This small block holds the upper bearing of a toy's drive shaft. A second one in the same kit joins two parallel axles 16 mm apart. Datum: the block's centre.
- The shaft, a cross axle 4.7 mm across, turns along y through the centre at 135 rpm. The system's bearing hole is 4.9 mm, with 6.2 x 0.8 mm recesses at both mouths.
- Two fixed cross axles, 4.7 mm with 1.8 mm arms, lie along z at x = ±8. They reach 7.6 mm in from the plane z = 4; in the second block one of them passes right through.
- Room: 24.2 mm along x between the sides of a frame, 8 mm along y and z.
- When the mechanism is held, the shaft pushes sideways with about 40 N.
- A child fits it by hand with no more than 25 N an axle. 40,000 a year.

The three holes fill the room almost by themselves, so the body is a round-ended bar, 23.8 mm long and 7.8 mm in width and height. That leaves 0.2 mm at each end inside the frame.

It is moulded in ABS and parted at mid-height, where the cores of the two cross holes meet. Two slides form the bearing hole from the sides. The shaft is a cross, so its 40 N can fall on the tip of a single arm: 1.8 x 6.2 mm of projected bore, about 3.6 MPa. ABS bears that, and it comes only while the shaft is held still, so a plain hole will do at this speed.

The cross holes must hold without a hard push. Two arms of each are tight by 0.09 mm, and a 1 mm slit runs 4 mm inward from the hole's axis so that the wall can spring. The slits point towards the middle, which leaves the rounded ends closed, and they stop before they reach the bearing hole.

The part in CadQuery (millimetres):

```python
"""Cross block. Three modules along x: a cross hole along z at each end, a pin hole along y in the middle."""

import cadquery as cq
from math import radians, tan

PITCH = 8
DRAFT = 0.5
CORE_DRAFT = 1
CORE_SLOPE = tan(radians(CORE_DRAFT))
BEAM_H = 7.8
HOLE_D = 4.9
RECESS_D, RECESS_H = 6.2, 0.8
AXLE_D = 4.7
AXLE_ARM = 1.8
CROSS_D, CROSS_FREE_D, CROSS_ARM = AXLE_D - 0.09, 4.8, AXLE_ARM + 0.05  # a slit hub springs open by the 0.09: a push of 10 to 20 N
CROSS_LAND = 3
HUB_SLIT_W = 1
LEAD_IN = 0.4
SHORT_SLIT = 3.6


def turned(*profile):
    """A solid of revolution about z, from (radius, z) corners."""
    return cq.Workplane("XZ").polyline(profile).close().revolve(360, (0, 0, 0), (0, 1, 0))


def mirrored(*profile):
    """A profile that ends on z = 0, continued below it."""
    return (*profile, *((r, -z) for r, z in reversed(profile) if z))


def pin_hole():
    """The system's pin hole, with a recess at each mouth for a pin's collar or lip."""
    floor = BEAM_H / 2 - RECESS_H
    return turned(*mirrored((0, PITCH / 2), (RECESS_D / 2, PITCH / 2), (RECESS_D / 2, floor), (HOLE_D / 2 + floor * CORE_SLOPE, floor), (HOLE_D / 2, 0)))


def cross_socket(depth, land):
    """A cross hole from its chamfered mouth on z = 0 down to a straight land. The flanks carry the torque; only the two arms along x grip."""
    ease, flank = depth - land, CROSS_ARM / 2
    side = [(flank, -depth), (flank, -ease), (flank + ease * CORE_SLOPE, -LEAD_IN), (flank + ease * CORE_SLOPE + LEAD_IN, 0)]
    outline = [*side, *((-u, z) for u, z in reversed(side))]

    def arms(plane, d):
        """Two opposite arms, square to the plane, with rounded ends."""
        ends = turned((0, -depth), (d / 2, -depth), (d / 2, -ease), (CROSS_FREE_D / 2 + 0.03, 0), (0, 0))
        return cq.Workplane(plane).workplane(offset=-HOLE_D).polyline(outline).close().extrude(2 * HOLE_D).intersect(ends)

    return arms("YZ", CROSS_D).union(arms("XZ", CROSS_FREE_D))


def cross_hole(slit, length=BEAM_H):
    """The system's cross hole, with its land in the middle. A slit between two places on y lets the hub spring open."""
    gap = (
        cq.Workplane("XY")
        .center(0, sum(slit) / 2)
        .slot2D(slit[1] - slit[0], HUB_SLIT_W, 90)
        .extrude(length / 2, taper=-DRAFT)
    )
    half = cross_socket(length / 2, min(CROSS_LAND, length - 2) / 2).translate((0, 0, length / 2)).union(gap)
    return half.union(half.mirror("XY"))


half_body = cq.Workplane("XY").slot2D(2 * PITCH + BEAM_H, BEAM_H).extrude(BEAM_H / 2, taper=CORE_DRAFT)
end_hole = cross_hole((0, SHORT_SLIT + LEAD_IN)).rotate((0, 0, 0), (0, 0, 1), 90).translate((PITCH, 0, 0))

result = (
    half_body.union(half_body.mirror("XY"))
    .cut(end_hole)
    .cut(end_hole.rotate((0, 0, 0), (0, 0, 1), 180))
    .cut(pin_hole().rotate((0, 0, 0), (1, 0, 0), 90))
)
```
